This shaft end drives a flail rotor and carries its left side, at 2560 rpm with up to 30 N m and 2.3 kN on the bearing if the three blades nearest to it are lost. Measured outwards from the end of the rotor's tube (65 mm outside, bored 58 mm for 14 mm), it passes two plates with 32 mm slots between 12 and 23.1 mm, then a bearing ring of 25 mm bore from 24.8 to 58.9 mm, and ends in a pulley hub of 25 mm bore that reaches to 80.4 mm, with a key 8 x 7 x 18. The hub is drawn against the ring from the end; 200 a year.

The stub is welded to the tube, so it is S355, which welds well, turned from bar.

A plug of 57.95 mm, 12 mm long, centres it in the bore. The flange is 72 mm across and 10 mm thick, so it stands 3.5 mm past the tube and leaves a ledge for the weld. A 30 mm neck passes the slots with 1 mm a side and ends at 24.8 mm, as the bearing's shoulder. At the flange, 29 mm from the bearing's centre, 2.3 kN gives 67 N m and 25 MPa, which S355 bears easily.

The journal is 24.98 mm and gets its size after welding, true to the far end. It stops at 79.4 mm, 1 mm short of the hub, so that the end washer clamps the pulley and not the shaft. An M8 thread, 22 mm deep, takes the screw. The keyway is 4 mm deep.

The part in build123d (millimetres):

```python
"""Left stub."""

import math
from build123d import *

CUT = Mode.SUBTRACT
PLATE_T = 4.76
LUG_T = 6.35
SHAFT_D = 25
KEY_W = 8
KEY_H = 7
KEY_SEAT = 4
SLIP = 0.02  # a sliding fit's clearance comes off the shaft
END_TAP, END_DRILL = 22, 28  # the M8 hole for a shaft's end screw
HEAD_LEFT, HEAD_RIGHT = 220, -257  # inner faces of the cheeks, the outer slotted plate at each end of the rotor, measured from the machine's middle
HEAD_W, HEAD_X = HEAD_LEFT - HEAD_RIGHT, (HEAD_LEFT + HEAD_RIGHT) / 2
CHEEK_X = {1: HEAD_LEFT + PLATE_T, -1: HEAD_RIGHT - PLATE_T}  # outer faces
STUB_FLANGE_D, STUB_FLANGE_L, STUB_PLUG_L, STUB_NECK_D, WRAP_GAP = 72, 10, 12, 30, 2
STUB_SEAT = 58
ROTOR_TUBE_L = HEAD_W - 2 * (LUG_T + WRAP_GAP + STUB_FLANGE_L)
UCF_RING = (1.7, 35.8)
STUB_NECK_L = WRAP_GAP + LUG_T + PLATE_T + UCF_RING[0]
ROTOR_END, ROTOR_KEY = 282, (270.5, 18)  # from the machine's middle: the pulley hub's outer end, and the key's middle with its length


def outline(*corners):
    """A face through corners (u, v), or (u, v, radius) where they are rounded."""
    with BuildSketch() as face:
        Polygon(*[c[:2] for c in corners], align=None)
        for u, v, radius in (c for c in corners if len(c) == 3):
            fillet(face.vertices().sort_by_distance((u, v, 0))[0], radius)
    return face.sketch


def turned(*profile, mode=Mode.ADD):
    """A profile of (radius, z) corners, revolved about z."""
    revolve(Plane.XZ * outline(*profile), Axis.Z, mode=mode)


def shaft_keyway(z, length):
    with BuildSketch(Plane.YZ.offset(SHAFT_D / 2 - KEY_SEAT)) as seat:
        with Locations((0, z)):
            SlotOverall(length, KEY_W, rotation=90)
    extrude(seat.sketch, KEY_H, mode=CUT)


def blind_hole(z, way, d=8, pilot=6.8, tapped=END_TAP, drilled=END_DRILL):
    """A tapped hole on the axis, from the face at z, with the drill's point."""
    turned(*[(r, z + way * depth) for r, depth in ((0, 0), (d / 2 + 0.5, 0), (d / 2, 0.5), (d / 2, tapped), (pilot / 2, tapped), (pilot / 2, drilled), (0, drilled + cone(pilot)))], mode=CUT)


def cone(d, angle=118):
    """The length of a drill's point."""
    return d / 2 / math.tan(math.radians(angle / 2))


def shaft_profile(steps, edge=0.5):
    """(radius, z) corners of a shaft with chamfered ends, from steps of (diameter, from z, to z)."""
    corners = [(d / 2, z) for d, *ends in steps for z in ends]
    (r0, z0), (r1, z1) = corners[0], corners[-1]
    return [(r0 - edge, z0), (r0, z0 + edge), *corners[1:-1], (r1, z1 - edge), (r1 - edge, z1)]


def shaft(steps):
    turned((0, steps[0][1]), *shaft_profile(steps), (0, steps[-1][2]))


def stub_steps(journal, clear=0):
    neck, end = STUB_FLANGE_L + STUB_NECK_L - clear, STUB_FLANGE_L + STUB_NECK_L + journal
    return [(STUB_SEAT - 0.05, -STUB_PLUG_L, 0), (STUB_FLANGE_D, 0, STUB_FLANGE_L), (STUB_NECK_D, STUB_FLANGE_L, neck), (SHAFT_D - SLIP, neck, end)]


STUB_X = HEAD_X + ROTOR_TUBE_L / 2
LEFT_STUB_STEPS = stub_steps(ROTOR_END - 1 - CHEEK_X[1] - UCF_RING[0])

with BuildPart() as stub:
    shaft(LEFT_STUB_STEPS)
    blind_hole(LEFT_STUB_STEPS[-1][2], -1)
    shaft_keyway(ROTOR_KEY[0] - STUB_X, ROTOR_KEY[1])

result = stub.part
```
